This frame faces the guest around a robot's front touch monitor. From the middle of its lower edge, y up, it shows a 443 × 249 mm picture centred at (0, 148) and a 226 × 36 mm text display at (0, 324). A 56 × 28 mm gauge snaps into a 3 mm wall at (−165, 323), and 19 mm buttons sit at (142, 328) and (185, 328). The monitor's case is 462 × 272 mm and takes the presses on the picture. A 493 × 363 mm cover closes the rear, from 17 to 20 mm behind the face. Six screws join it to this frame, in 10 × 20 × 14 mm ABS blocks that are bonded behind the face at x = ±238 and y = 30, 185 and 340. On top stands a 170 g camera on a foot, held by two M3 screws at x = ±22, 12 mm behind the face; its lead, with a USB plug fitted, comes down between them. Indoor use, 100 a year.

A shallow tray with holes in it is a natural vacuum forming, and a router then cuts the windows. I use 3 mm ABS, which is the wall that the gauge's catches need.

The tray is 500 × 370 mm at its rim, so the cover drops inside with 0.3 to 0.5 mm all round. The sides draw in by 3 degrees toward the face to release from the tool, and the front edge is rounded to 6 mm where hands meet it. The narrowest bar along the picture is about 22 mm at the face, below it. Between the text display and the nearer button 19.5 mm remain.

The top wall has two 3.4 mm holes for the camera's screws. Between them an 18 mm wide notch runs out to the rim. Because it is open there, the lead can be laid in with its plug already fitted, and the camera's foot hides it.

The part in FreeCAD (millimetres):

```python
"""Front bezel."""

import FreeCAD as App
import Part
from FreeCAD import Vector
from math import radians, tan

WALL = 3
CLEAR = {3: 3.4, 4: 4.5, 5: 5.5, 6: 6.6}  # clearance holes by screw size
SIDES = (1, -1)
SCREEN_W, SCREEN_H, BEZEL_D, SCREEN_R, SCREEN_DRAFT = 500, 370, 20, 10, 3
VIEW_W, VIEW_H, VIEW_Y = 443, 249, 148  # 20 inch, 16:9
STRIP_W = 226
STRIP_H = 36
STRIP_Y = 324
GAUGE_AT = (-165, 323)
GAUGE = (56, 28)
BUTTON_D, BUTTONS = 19, [(142, 328), (185, 328)]  # call button, and the latching stop button
FOOT_SCREW_X = 22
FOOT_SCREW_Z = -12
CAMERA_WAY = (18, 9)  # passes a USB-A plug


def rounded_wire(w, h, y, r, x=0, z=0):
    """A rounded rectangle centred on (x, y), at height z."""
    x0, x1 = x - w / 2, x + w / 2
    y0, y1 = y - h / 2, y + h / 2
    up = Vector(0, 0, 1)
    return Part.Wire([
        Part.makeLine(Vector(x0 + r, y0, z), Vector(x1 - r, y0, z)),
        Part.makeCircle(r, Vector(x1 - r, y0 + r, z), up, 270, 360),
        Part.makeLine(Vector(x1, y0 + r, z), Vector(x1, y1 - r, z)),
        Part.makeCircle(r, Vector(x1 - r, y1 - r, z), up, 0, 90),
        Part.makeLine(Vector(x1 - r, y1, z), Vector(x0 + r, y1, z)),
        Part.makeCircle(r, Vector(x0 + r, y1 - r, z), up, 90, 180),
        Part.makeLine(Vector(x0, y1 - r, z), Vector(x0, y0 + r, z)),
        Part.makeCircle(r, Vector(x0 + r, y0 + r, z), up, 180, 270),
    ])


def rounded_window(w, h, y, r=3, x=0, z=0):
    return Part.Face(rounded_wire(w, h, y, r, x, z))


def drill(shape, places, d, depth=8):
    """Holes square to a shell, reaching depth to either side of each place."""
    pin = Part.makeCylinder(d / 2, 2 * depth, Vector(0, 0, -depth))
    return shape.cut([pin.transformed(p.toMatrix()) for p in places])


def bezel_body(depth, reach=BEZEL_D):
    """The bezel's outer form, depth inside its skin, from its face back to reach."""
    slope = tan(radians(SCREEN_DRAFT))
    grow = (reach - BEZEL_D) * slope - depth
    sections = []
    for z, g in ((-reach, grow), (-depth, grow - (reach - depth) * slope)):
        sections.append(rounded_wire(SCREEN_W + 2 * g, SCREEN_H + 2 * g, SCREEN_H / 2, SCREEN_R + g, z=z))
    body = Part.makeLoft(sections, True, True)
    front_edges = [e for e in body.Edges if abs(e.CenterOfMass.z + depth) < 0.01]
    return body.makeFillet(6 - depth, front_edges)


def bezel_windows():
    return [rounded_window(VIEW_W, VIEW_H, VIEW_Y), rounded_window(STRIP_W, STRIP_H, STRIP_Y), rounded_window(*GAUGE, GAUGE_AT[1], x=GAUGE_AT[0])]


BEZEL_TOP = App.Placement(Vector(0, SCREEN_H, -BEZEL_D), App.Rotation(Vector(1, 0, 0), SCREEN_DRAFT - 90)) * App.Placement(Vector(0, -BEZEL_D - FOOT_SCREW_Z, 0), App.Rotation())  # the top wall, z out of it
FOOT_HOLES = [BEZEL_TOP * App.Placement(Vector(s * FOOT_SCREW_X, 0, 0), App.Rotation()) for s in SIDES]
CAMERA_NOTCH_Y, CAMERA_NOTCH_Z = SCREEN_H - WALL / 2, FOOT_SCREW_Z + CAMERA_WAY[1] / 2


def camera_notch():
    """Open to the rim, under the camera's foot."""
    return rounded_window(CAMERA_WAY[0], 14, CAMERA_NOTCH_Y, z=CAMERA_NOTCH_Z)


def make_rear_bezel():
    bezel = bezel_body(0).cut(bezel_body(WALL, BEZEL_D + 1))
    openings = [window.extrude(Vector(0, 0, -WALL)) for window in bezel_windows()]
    openings += [Part.makeCylinder(BUTTON_D / 2, WALL, Vector(x, y, -WALL)) for x, y in BUTTONS]
    return bezel.cut(openings)


bezel = make_rear_bezel()
bezel = drill(bezel, FOOT_HOLES, CLEAR[3], 4)
bezel = bezel.cut(camera_notch().extrude(Vector(0, 0, -BEZEL_D)))

result = bezel.removeSplitter()
Part.show(result)
```
